- Carries two air pistons and pushes a router spindle's drawbar forward to release the tool, about 240,000 times a year. Cleaning air flows through it to the drawbar's 4 mm bore.
- Datum: the rear plate's outer face, y forward, rod parked. It travels 10 mm forward.
- Sensor disc: thread M12×1, y −20.5 to −13.5, fitted last, from behind.
- Rear plate: sealed bore Ø14, y 0 to 18.
- Pistons: thread M16×1, y 18 to 31 and 52 to 65, fitted from either end.
- Cylinder web between them: sealed bore Ø20, y 41 to 51.
- Drawbar collar at y 97. The collar spins at 30,000 rpm, so the parked rod must stay 1 mm clear.
- Force at 6 bar: 3.7 kN from the rear piston, 3.6 kN from the front one.
- Moist compressed air; 300 rods a year.

The rod steps down from its middle, so every part can be fitted from an end. It is Ø19.95 in the web, M16×1 under each piston, and about Ø14 beyond. The rear end is M12×1, which passes the plate's 14 mm bore before the disc goes on.

It is turned from stainless steel 303. Two O-rings run on it in moist air, and rust would cut them.

The Ø19 shoulders set both pistons. The rear one pushes on its shoulder; the front one pulls on its thread with 3.6 kN. Relief grooves end the threads at the shoulders, so the pistons seat fully.

The front end stops at y 96, 1 mm short of the collar. Its face is Ø13 with a 5 mm bore, the smallest section under the full load: 7,350 / 113 = 65 MPa. The 5 mm bore runs the whole 116.5 mm, so the rod is no tighter for the cleaning air than the drawbar.

The part in build123d (millimetres):

```python
"""Push rod."""

from typing import NamedTuple
from build123d import *

class Groove(NamedTuple):
    y: float
    width: float
    mouth: float
    root: float

    @property
    def middle(self):
        return self.y + self.width / 2


PLATE_L = 18
CYLINDER_Y = PLATE_L
STROKE, ROD_GAP = 9, 1
LIFT = STROKE + ROD_GAP
PISTON_L = 13
WEB = 10
WEB_Y = PISTON_L + LIFT
PISTON_Y = [CYLINDER_Y, CYLINDER_Y + WEB_Y + WEB + 1]
ROD_D, STEM_D, ROD_BORE, ROD_TIP = 20, 14, 5, 96
FLAG_Y = -20.5
FLAG_L = 7
ROD_OUT = [(10.5, FLAG_Y), (12, FLAG_Y + 0.75), (12, FLAG_Y + FLAG_L), (13, FLAG_Y + FLAG_L), (STEM_D - 0.1, FLAG_Y + FLAG_L + 1.5), (STEM_D - 0.1, PISTON_Y[0] + 1),
           (16, PISTON_Y[0] + 2), (16, PISTON_Y[0] + PISTON_L), (19, PISTON_Y[0] + PISTON_L), (ROD_D - 0.05, PISTON_Y[0] + PISTON_L + 1.5), (ROD_D - 0.05, PISTON_Y[1] - 1.5),
           (19, PISTON_Y[1]), (16, PISTON_Y[1]), (16, PISTON_Y[1] + PISTON_L - 1), (STEM_D, PISTON_Y[1] + PISTON_L), (STEM_D, ROD_TIP - 0.5), (STEM_D - 1, ROD_TIP)]
ROD_RELIEFS = [Groove(FLAG_Y + FLAG_L - 2, 2, 12, 10.5), Groove(PISTON_Y[0] + PISTON_L - 2, 2, 16, 14.5), Groove(PISTON_Y[1], 2, 16, 14.5)]


def turn(outside, bore, mode=Mode.ADD):
    if not isinstance(bore, list):
        bore = [(bore, outside[0][1]), (bore, outside[-1][1])]
    with BuildSketch() as section:
        Polygon(*[(d / 2, y) for d, y in outside + bore[::-1]], align=None)
    revolve(section.sketch, Axis.Y, mode=mode)


def groove(*grooves):
    for g in grooves:
        turn([(g.root, g.y), (g.root, g.y + g.width)], g.mouth, Mode.SUBTRACT)


def drill(*groups):
    for h in groups:
        with Locations(*[Plane(mouth, z_dir=h.out) for mouth in h.mouths]):
            for d, *_, depth in filter(None, [(h.d, h.depth), h.thread, h.seat]):
                Cylinder(d / 2, depth, align=(Align.CENTER, Align.CENTER, Align.MAX), mode=Mode.SUBTRACT)
            if h.sink:
                Cone(0, h.sink / 2, h.sink / 2, align=(Align.CENTER, Align.CENTER, Align.MAX), mode=Mode.SUBTRACT)


outside = ROD_OUT
bore = ROD_BORE
grooves = ROD_RELIEFS
holes = ()

with BuildPart() as piece:
    turn(outside, bore)
    groove(*grooves)
    drill(*holes)

result = piece.part
```
